A toy crawler trails a flat control cable, 6.6 × 1.1 mm, and must not run over it. This part leads the cable up from the rear of the deck. Heights count from the deck's top face.

It bolts to the upright leg of a bracket, 10 mm wide, with M3 screws at 10 and 20 mm. The raised front tracks reach 145 mm, and the cable must leave above them, held by 2.5 mm cable ties. Nothing may stand higher than 215 mm. Hook beams move past on both sides, with 33 mm between them.

The cable can tug with 2 N in any direction before the crawler slides. The product is a building kit with 3.2 mm holes at 5 mm pitch, and its owner may want to cut or reuse this part. One per crawler, 20,000 a year.

A flat perforated strip does this job and stays useful as a building part. It is 190 mm long, 10 mm wide and 3.5 mm thick, with holes every 5 mm. Fixed with its foot at deck level, it lets the upper tie sit at 172 mm, 27 mm above the raised tracks.

A fore-and-aft tug bends it the weak way. The worst section is the first free hole above the bracket, at 25 mm: 2 N × 147 mm = 294 N mm on 13.9 mm³, or 21 MPa. ABS takes that, and the strip gives by a few centimetres, which softens a jerk.

It is injection-moulded in ABS, with the holes formed by pins in one mould half. One face has score lines 0.12 mm deep between the holes, to guide a cut.

The model, in CadQuery:

```python
"""Mast. x runs upward from the lowest hole, which lies 5 mm above the deck's top face; z = 0 lies against the bracket, and z points to the rear."""

import math
import cadquery as cq

GRID = 5
HOLE = 3.2
BEAM_W, BEAM_T = 10, 3.5
SCORE_W, SCORE_DEEP, SCORE_GAUGE = 1, 0.12, 5.4
DRAFT = 0.6
MAST_L = 180


def slope(height):
    return abs(height) * math.tan(math.radians(DRAFT))


def oblong(width, height, radius):
    return cq.Sketch().rect(width, height).vertices().fillet(radius)


def bore(places, d, floor, mouth):
    """Holes, d across at z = floor; long ones widen toward z = mouth."""
    cone = cq.Solid.makeCone(d / 2, d / 2 + slope(mouth - floor), mouth - floor)
    return (
        cq.Workplane("XY", origin=(0, 0, floor))
        .pushPoints(places)
        .eachpoint(lambda loc: cone.moved(loc))
    )


def scores(plane, places, reach):
    """V-shaped grooves in the face at z = BEAM_T."""
    profile = (
        cq.Sketch()
        .push([(place, BEAM_T) for place in places])
        .polygon([(0, -SCORE_DEEP), (SCORE_W, SCORE_DEEP), (-SCORE_W, SCORE_DEEP), (0, -SCORE_DEEP)])
    )
    return cq.Workplane(plane).placeSketch(profile).extrude(reach, both=True)


def row(first, last):
    return range(first, last + 1, GRID)


length = MAST_L
inset = 2 * slope(BEAM_T)

result = (
    cq.Workplane("XY", origin=(length / 2, 0, 0))
    .placeSketch(
        oblong(length + 2 * GRID, BEAM_W, 0.5),
        oblong(length + 2 * GRID - inset, BEAM_W - inset, 0.5).moved(cq.Location((0, 0, BEAM_T))),
    )
    .loft(ruled=True)
    .cut(bore([(x, 0) for x in row(0, length)], HOLE - 0.05, 0, BEAM_T))
    .cut(scores("XZ", [x + GRID / 2 for x in row(0, length - GRID)], BEAM_W))
    .cut(scores("YZ", (-SCORE_GAUGE / 2, SCORE_GAUGE / 2), length + BEAM_W))
)
```
